Seven rollers of a reject table are linked by chains along the table's rear edge. This lid closes the chain case from above and at both ends. Datum: the case's rear face, and the top of its rear flange.

- The case is a channel 614 long and 100 high. Its top flange reaches 22 forward and has M5 nuts at 299 either side of the middle, 13 in from the rear face.
- A clear guard, 4 thick, closes the front. Its back face is 70 forward and its top edge is 7 below the datum. The rollers pass through it and end just behind it, with their tops 17 below the datum.
- The chains reach 7.6 below the datum and 301 either side of the middle.
- A moving pusher comes back to 102 forward of the rear face; leave at least 25 for a finger.
- Off monthly for oiling.
- Fingers must not get in. Damp wiping.
- One per machine, 200 a year.

The lid has to close three sides and come off monthly, so it is a single bent sheet held by two M5 screws. I use 304, 1.5 thick.

The top is 620 x 70 and lies on the flange, which leaves the chains their full 7.6. Both ends fold down 100 outside the channel, with 1.5 of play each, and end 1.5 above its underside. They stand 7 outside the chains.

The front edge folds down 17 behind the clear guard. It laps the guard by 8.5, so there is no straight way in over the top, and it ends 1.5 above the rollers, so it can't be longer. With the guard's front at 74, the pusher still leaves 28 for a finger.

Reliefs of 3.5 at the front corners let the bends clear each other without welding. After laser cutting and bending, the outline is brushed and its edges are broken 0.2.

The model, in OpenSCAD:

```openscad
// Chain cover. Top face on z = 0, which is 1.5 above the flange that the brief measures from; rear edge at y = 0; its ends close the chain case.

$fn = 96;

BOTH = [-1, 1];
CLEAR_5 = 5.5;  // clearance hole for M5
SHEET_BREAK = 0.2;  // brushed off the cut edges that a hand meets, on sheets too large for the tumbler
DECK_L = 620;
REAR_DECK_H = 100;
COVER_T = 1.5;
COVER_D = 70;
COVER_LIP = 17;
COVER_SCREW_X = 299;
COVER_SCREW_IN = 13;

edge = SHEET_BREAK;
relief = 2 * COVER_T + 0.5;
eps = 0.01;

// Holes that go in from z = 0.
module drill(places, d, depth) {
    for (p = places)
        translate([p[0], p[1], -depth - eps])
            cylinder(d = d, h = depth + 2 * eps);
}

// A flat of the sheet under z = 0, from a bend at x = 0 to its free end at x = l.
// The free end and both sides are broken on both skins.
module flat(l, w, t) {
    hull() {
        translate([-eps, -w / 2, edge - t])
            cube([l + eps, w, t - 2 * edge]);
        translate([-eps, edge - w / 2, -t])
            cube([l + eps - edge, w - 2 * edge, t]);
    }
}

// A bent sheet of width w along y: its web runs towards -x under z = 0,
// its flange goes down with the outer face on x = 0. The inside radius is t.
module folded(web, drop, w, t) {
    r = 2 * t;  // outside radius
    translate([-r, 0, 0])
        mirror([1, 0, 0])
            flat(web - r, w, t);
    translate([-r, 0, -r])
        rotate([90, 0, 0])
            rotate_extrude(angle = 90)
                hull() {
                    translate([t + edge, -w / 2])
                        square([t - 2 * edge, w]);
                    translate([t, edge - w / 2])
                        square([t, w - 2 * edge]);
                }
    translate([0, 0, -r])
        rotate([0, 90, 0])
            flat(drop - r, w, t);
}

module cover() {
    difference() {
        union() {
            // top and ends; the two halves overlap in the middle
            for (s = BOTH)
                scale([s, 1, 1])
                    translate([DECK_L / 2, -(COVER_D - relief) / 2, 0])
                        folded(DECK_L / 2 + 1, REAR_DECK_H, COVER_D - relief, COVER_T);
            // front lip; its web ends within the top
            translate([0, -COVER_D, 0])
                rotate([0, 0, -90])
                    folded(COVER_D / 2, COVER_LIP, DECK_L - 2 * relief, COVER_T);
        }
        // Clearance holes for the two screws; their edges stay as cut.
        drill([for (s = BOTH) [s * COVER_SCREW_X, -COVER_SCREW_IN]], CLEAR_5, COVER_T);
    }
}

cover();
```
